This part closes a glass laboratory bottle by hand, leak-tight even when inverted. A pouring ring stays on the neck beneath it. Heights are from the top of the glass rim.

- Neck thread: DIN 168-1, GL45 x 4, one start, right hand; 44.7 mm over crests, 42.0 mm at root.
- Bottle shoulder: 24 mm below.
- Mouth: bore 29.5 to 30.5 mm, inner edge R0.3 to R2.
- Pouring ring: up to 42.25 mm across, standing 0.4 mm above; must pass inside the part and not be pressed on when shut.
- Closing torque: 2 N m, occasionally 3 N m.
- Half a turn back must vent the bottle.
- Steam at 121 °C, fitted loosely; 70% ethanol and dilute bleach.
- Room: 60 mm across, 28 mm high.
- It may be stood on its top on the bench.
- Quantity: 500,000 a year, at low cost.

The mouth varies by 1 mm, so a fixed plug will not suit every bottle. I hang a 35° conical lip from the ceiling, 28.8 to 31.6 mm across, which the thread wedges into the glass edge. It is 1.3 mm thick at its root and 0.4 mm at its tip, so that it flexes, and it saves a separate liner.

Polypropylene bears the steam and chemicals, and 500,000 a year pays for an unscrewing injection mould. The bore is shaped plain at the thread's 45.3 mm major diameter; the mould's sleeve forms the thread. Eight notches in the mouth stop the cap turning while that sleeve unscrews.

The inside is 23 mm deep, which keeps the mouth off the shoulder. A 53.2 mm band backs the 47.5 mm lead-in with 2.85 mm of wall between the notches. Forty flutes, 0.5 mm deep, give grip and open toward the top for release.

The gate sits in a dimple, so its stub cannot rock the cap on the bench. A dome beneath restores the wall to 2.4 mm.

The model, in CadQuery:

```python
"""Cap. Mouth on z = 0, top upward."""

from math import radians, tan
import cadquery as cq

DRAFT = tan(radians(0.6))
NOTCH_DRAFT = 2  # degrees
ROOT_R = 0.3  # inside corners
CAP_H = 25.2
BAND_D, BAND_H, BAND_EDGE = 53.2, 5.4, 0.4
SKIRT_D = 51.2
BEVEL, BEVEL_BLEND = 1.1, 2
FLUTES, FLUTE_R, FLUTE_DEPTH = 40, 4.4, 0.5
FIELD_D, FIELD_DEPTH, FIELD_SLOPE = 30, 0.25, 0.7
DIMPLE_D, DIMPLE_DEPTH = 3.4, 0.5  # takes the gate's stub
THREAD_D = 45.3
TOP_WALL, CEILING_R = 2.2, 0.6  # leaves the cap less deep than the neck's 24 from rim to shoulder
MOUTH_D, MOUTH_H, MOUTH_CHAMFER = 47.5, 3.5, 0.5  # lead-in
DOME_D, DOME_H = 8, 0.7  # keeps the wall under the gate
NOTCHES, NOTCH_R, NOTCH_H = 8, 1.4, 1.5  # hold the cap while the thread's sleeve unscrews
NECK_BORE, SEAL_DROP = 30, 3  # the cone is as wide as the bore this far under the ceiling
PLUG_D, PLUG_TIP_D, PLUG_ANGLE = 31.6, 28.8, 35  # seats in bores of 29.5 to 30.5, clear half a turn loose
PLUG_WALL, PLUG_TIP_W = 1.3, 0.4
DEPTH = CAP_H - TOP_WALL
PANEL_R, PANEL_Z = PLUG_D / 2 - PLUG_WALL, DEPTH - FIELD_DEPTH
GATE_Z = CAP_H - FIELD_DEPTH - DIMPLE_DEPTH


def corner(point):
    """Selects the sketch's vertex at this point."""
    return cq.selectors.NearestToPointSelector((*point, 0))


def cap_bore():
    """The room inside the cap: lead-in, thread bore and ceiling."""
    ceiling_edge = (THREAD_D / 2, DEPTH)
    section = (
        cq.Sketch()
        .polygon([(0, 0), (MOUTH_D / 2 + MOUTH_CHAMFER, 0), (MOUTH_D / 2, MOUTH_CHAMFER),
                  (MOUTH_D / 2 - MOUTH_H * DRAFT, MOUTH_H), (THREAD_D / 2, BAND_H),
                  ceiling_edge, (PANEL_R, DEPTH), (PANEL_R, PANEL_Z), (0, PANEL_Z), (0, 0)])
        .vertices(corner(ceiling_edge)).fillet(CEILING_R)
        .reset()
    )
    return cq.Workplane("XZ").placeSketch(section).revolve()


skirt_h, field_z = CAP_H - BAND_H, CAP_H - FIELD_DEPTH
seal_z, slope = DEPTH - SEAL_DROP, tan(radians(PLUG_ANGLE))
cone_top, tip_z = (seal_z + (d - NECK_BORE) / 2 / slope for d in (PLUG_D, PLUG_TIP_D))

notch = (
    cq.Workplane(obj=cq.Solid.makeCone(NOTCH_R, NOTCH_R - NOTCH_H * tan(radians(NOTCH_DRAFT)), NOTCH_H))
    .faces(">Z").edges().fillet(ROOT_R)
)

# Band, skirt and top, with its sunk field and gate dimple
band_edge, skirt_root = (BAND_D / 2 - BAND_H * DRAFT, BAND_H), (SKIRT_D / 2, BAND_H)
shoulder_r = SKIRT_D / 2 - (skirt_h - BEVEL) * DRAFT
top_edge, dimple_floor = (shoulder_r - BEVEL, CAP_H), (DIMPLE_D / 2 - DIMPLE_DEPTH, GATE_Z)
outside = (
    cq.Sketch()
    .polygon([(0, 0), (BAND_D / 2, 0), band_edge, skirt_root, (shoulder_r, CAP_H - BEVEL), top_edge,
              (FIELD_D / 2, CAP_H), (FIELD_D / 2 - FIELD_SLOPE, field_z), (DIMPLE_D / 2, field_z),
              dimple_floor, (0, GATE_Z), (0, 0)])
    .vertices(corner(band_edge)).fillet(BAND_EDGE).reset()
    .vertices(corner(top_edge)).fillet(BEVEL_BLEND).reset()
    .vertices(corner(dimple_floor)).fillet(ROOT_R).reset()
)
cap = cq.Workplane("XZ").placeSketch(outside).revolve()

# Grip flutes
flute = cq.Solid.makeCone(FLUTE_R, FLUTE_R + skirt_h * DRAFT, skirt_h)
flutes = (
    cq.Workplane("XY", origin=(0, 0, BAND_H))
    .polarArray(SKIRT_D / 2 - FLUTE_DEPTH + FLUTE_R, 0, 360, FLUTES)
    .eachpoint(lambda loc: flute.moved(loc), useLocalCoordinates=True)
)
cap = cap.cut(flutes)

# Lead-in, thread bore and ceiling
cap = cap.cut(cap_bore())

# Plug lip, leaning inward by no more than strips off the centre pin
lip = (
    cq.Workplane("XZ")
    .polyline([(PANEL_R, DEPTH), (PANEL_R, PANEL_Z), (PLUG_TIP_D / 2 - PLUG_TIP_W, tip_z), (PLUG_TIP_D / 2, tip_z),
               (PLUG_D / 2, cone_top), (PLUG_D / 2 + (DEPTH - cone_top) * DRAFT, DEPTH)])
    .close()
    .revolve()
)
cap = cap.union(lip)
cap = (
    cap.edges("%CIRCLE")
    .filter(lambda edge: PANEL_Z - 0.01 < edge.Center().z < DEPTH + 0.01)
    .filter(lambda edge: edge.radius() < PLUG_D / 2 + ROOT_R)
    .fillet(ROOT_R)
)

# Dome under the gate
dome_r = ((DOME_D / 2) ** 2 + DOME_H ** 2) / (2 * DOME_H)
dome = (
    cq.Workplane("XZ")
    .moveTo(0, PANEL_Z)
    .lineTo(DOME_D / 2, PANEL_Z)
    .radiusArc((0, PANEL_Z - DOME_H), dome_r)
    .close()
    .revolve()
)
cap = cap.union(dome)

# Notches inside the mouth face
notches = (
    cq.Workplane("XY")
    .polarArray(MOUTH_D / 2, 0, 360, NOTCHES)
    .eachpoint(lambda loc: notch.val().moved(loc), useLocalCoordinates=True)
)
result = cap.cut(notches)
```
